This pinion turns a grapple on its slewing ring. The ring has 52 inner teeth, module 4, 20 degrees, profile shift 0.3, and its axis is 76 mm from the motor's.

Datum is the shoulder on the motor shaft, looking down. The shaft is SAE 6B, one inch: six splines about 6.2 mm wide, 25.4 mm over them and 21.5 mm at their root, 38 mm long, with an M8 thread in its end. The ring's teeth span 11 to 50 mm below the shoulder. Screw heads on the turning frame pass 35.5 mm from the motor axis, from 33 mm down. The frame's face lies 51 mm down, and a washer and bolt must still fit above it.

Torque reaches 318 N m before friction when an overload drives the motor backwards, with shocks. Grease lubrication. Build rate: 100 a year.

Centre distance and module fix the count: 52 − 2 × 76/4 = 14 teeth. Unshifted, 14 teeth at 20 degrees would be undercut; a shift of 0.3 avoids that and matches the ring. The tips then run at radius 33.2, 2.3 mm inside the passing screw heads.

At 28 mm pitch radius, 318 N m is 11.4 kN on the tooth. The mesh is 27.5 mm wide, so root stress is about 11,400/(27.5 × 4) × 3 = 310 MPa. With shocks and only grease, that wants case-hardened 16MnCr5. The blank is turned and hobbed, and the splines are broached before hardening.

Hardening moves the splines, so they don't centre the gear. The 21.6 mm bore is ground and does that, while the 6.35 mm grooves keep play on the flanks. The pinion is 38.5 mm long, half a millimetre more than its seat, so the end bolt clamps it against the shoulder. Its end stops 12.5 mm above the frame's face, for washer and bolt head.

CAD program (build123d, mm):

```python
"""Pinion. z = 0 is its lower end, 38.5 mm below the motor shaft's shoulder, and z points up to the motor."""

from math import acos, cos, degrees, pi, radians, sin, tan
from build123d import *

def polar(radius, angle, about=(0, 0)):
    return about[0] + radius * cos(radians(angle)), about[1] + radius * sin(radians(angle))


def toothed(teeth, root, tip, thickness, foot=None):
    """An involute wheel of MODULE at 20 degrees with a tooth on +x; foot is where its flanks run into their root fillets."""
    pitch = MODULE * teeth / 2
    base = pitch * cos(radians(20))
    involute = lambda r: tan(acos(base / r)) - acos(base / r)
    half = lambda r: degrees(thickness / (2 * pitch) + involute(pitch) - involute(r))
    low, step, edges = foot or root, 360 / teeth, []
    radii = [low + (tip - low) * f for f in (0, 0.15, 0.4, 0.7, 1)]
    heel = half(low) + (degrees(0.6 * (low - root) / root) if foot else 0)
    for at in (k * step for k in range(teeth)):
        for hand in (-1, 1):
            flank = [polar(r, at + hand * half(r)) for r in radii]
            edges += [Edge.make_three_point_arc(*flank[:3]), Edge.make_three_point_arc(*flank[2:])]
            if foot:
                middle = polar(root + 0.33 * (low - root), at + hand * (half(low) + 0.23 * (heel - half(low))))
                edges.append(Edge.make_three_point_arc(flank[0], middle, polar(root, at + hand * heel)))
        edges.append(Edge.make_three_point_arc(*(polar(tip, at + f * half(tip)) for f in (-1, 0, 1))))
        edges.append(Edge.make_three_point_arc(*(polar(root, at + a) for a in (heel, step / 2, step - heel))))
    return Face(Wire(edges))


def section(*points):
    """A half section (radius, z) to revolve about z."""
    return Face(Wire.make_polygon([(r, 0, z) for r, z in points]))


LEAD_IN = 1
END_PLAY = 0.5
MODULE = 4
PINION_TEETH = 14
SHIFT = 0.3
BACKLASH = 0.2
SHAFT_L, SHAFT_SHOULDER = 55, 17
SPLINE_D = 25.4
SPLINE_BORE = 21.6
SPLINE_W = 6.35
SPLINE_R = 0.5
SPLINE_ANGLES = (0, 60, 120)
PINION_W = SHAFT_L - SHAFT_SHOULDER + END_PLAY  # longer than its seat, so that the end bolt clamps it to the shoulder
PINION_TIP = MODULE * (PINION_TEETH / 2 + 1 + SHIFT)


def bore_with_lead_ins(at, d, length, edge=LEAD_IN):
    with Locations(at):
        add(Solid.revolve(section((0, 0), (d / 2 + edge, 0), (d / 2, edge), (d / 2, length - edge), (d / 2 + edge, length), (0, length)), 360, Axis.Z), mode=Mode.SUBTRACT)


TOOTH = MODULE * (pi / 2 + 2 * SHIFT * tan(radians(20)))

root = PINION_TIP - 2.25 * MODULE
with BuildPart() as pinion:
    extrude(toothed(PINION_TEETH, root, PINION_TIP, TOOTH - BACKLASH, foot=root + 2.2), PINION_W, dir=(0, 0, 1))
    bore_with_lead_ins((0, 0), SPLINE_BORE, PINION_W)
    with BuildSketch():
        for angle in SPLINE_ANGLES:
            RectangleRounded(SPLINE_D, SPLINE_W, SPLINE_R, rotation=angle)
    extrude(amount=PINION_W, mode=Mode.SUBTRACT)

result = pinion.part
```
